A table-top cabinet has a lacquered ABS shell, open at the back. This part closes the rim, carries a removable cover and ties the shell to the liner inside. Positions are from the middle of the opening, in mm.

- Seat: a bare recess 616 x 420, corner radius 51, with a shoulder 1 wide all round.
- Cover: six M3 screws, often undone, at (±110, ±198) and (±296, 0).
- Liner: four M4 threads in front of the part at (±219, ±195). The screw heads lie under the flat cover.
- A 4 mm release rod ends at (0, 185.25), and two fingers must grip it.
- Service needs a clear opening of at least 550 x 360.
- Lifting the cabinet by its shell puts up to 110 N through the four M4 screws.
- 175 a year, for indoor use.

The part has to become one with an ABS shell, so I rout it from 5 mm ABS sheet and cement it on the shoulder. It must not be cut by laser: ABS melts at the edge and gives off hydrogen cyanide. The outline is 0.1 mm smaller than the recess on each side, which leaves room for cement and still centres it.

A band 23 mm wide leaves an opening of 570 x 374 mm. The cover's screws sit in the middle of that band. Their 4 mm holes take heat-set brass inserts, because threads cut in ABS would wear with repeated opening.

The liner's four holes are countersunk, so the M4 heads lie flush under the cover. Each carries about 28 N when the cabinet is lifted.

At the rod, a notch of 24 mm diameter gives the fingers room and leaves 12.6 mm of band above it.

The model, in CadQuery:

```python
"""Rear ring. Lies on the shoulder of the shell's rebate; its notch lets two fingers reach the release rod."""

import cadquery as cq

WIDTH, HEIGHT, CORNER = 620, 424, 53
WALL = 3
FOOT_H = 5
MID = FOOT_H + HEIGHT / 2
INNER_W, INNER_H, INNER_R = WIDTH - 2 * WALL, HEIGHT - 2 * WALL, CORNER - WALL
CLEAR_M4 = 4.5
SINK_M4 = 8.96
INSERT_M3 = 4
RING_T = 5
RING_BAND = 22
RING_NOTCH = 24
REBATE, RING_GAP = 1, 0.1  # the ring's seat is routed into the shell after bending
COVER_SCREWS = [(x, s * (INNER_H - RING_BAND) / 2) for x in (-110, 110) for s in (1, -1)] + [(s * (INNER_W - RING_BAND) / 2, 0) for s in (1, -1)]
RAIL_OFFSET = 183.5
UPPER_Z = MID + RAIL_OFFSET
GUIDE_V = -9.5
GUIDE_H = 10
OPENING_X = 208
CLEAT_W = 22
REAR_CLEAT_V = 195
CLEAT_X = OPENING_X + CLEAT_W / 2
STRIKER_T = 2.5
STRIKER_V = GUIDE_V + GUIDE_H
LATCH_V = STRIKER_V + STRIKER_T / 2
LATCH_Z = UPPER_Z + LATCH_V


def ring_seat(play):
    grow = REBATE - play
    return cq.Sketch().rect(INNER_W + 2 * grow, INNER_H + 2 * grow).vertices().fillet(INNER_R + grow).reset()


opening = (
    cq.Workplane("XY")
    .rect(INNER_W - 2 * RING_BAND, INNER_H - 2 * RING_BAND)
    .extrude(RING_T)
    .edges("|Z")
    .fillet(INNER_R - RING_BAND)
)

ring = (
    cq.Workplane("XY")
    .placeSketch(ring_seat(RING_GAP))
    .extrude(RING_T)
    .cut(opening)
    .faces(">Z")
    .workplane(origin=(0, 0, RING_T))
    .pushPoints(COVER_SCREWS)
    .hole(INSERT_M3)
    .pushPoints([(0, LATCH_Z - MID)])
    .hole(RING_NOTCH)
    .rarray(2 * CLEAT_X, 2 * REAR_CLEAT_V, 2, 2)
    .cskHole(CLEAR_M4, SINK_M4, 90)
)

result = ring
```
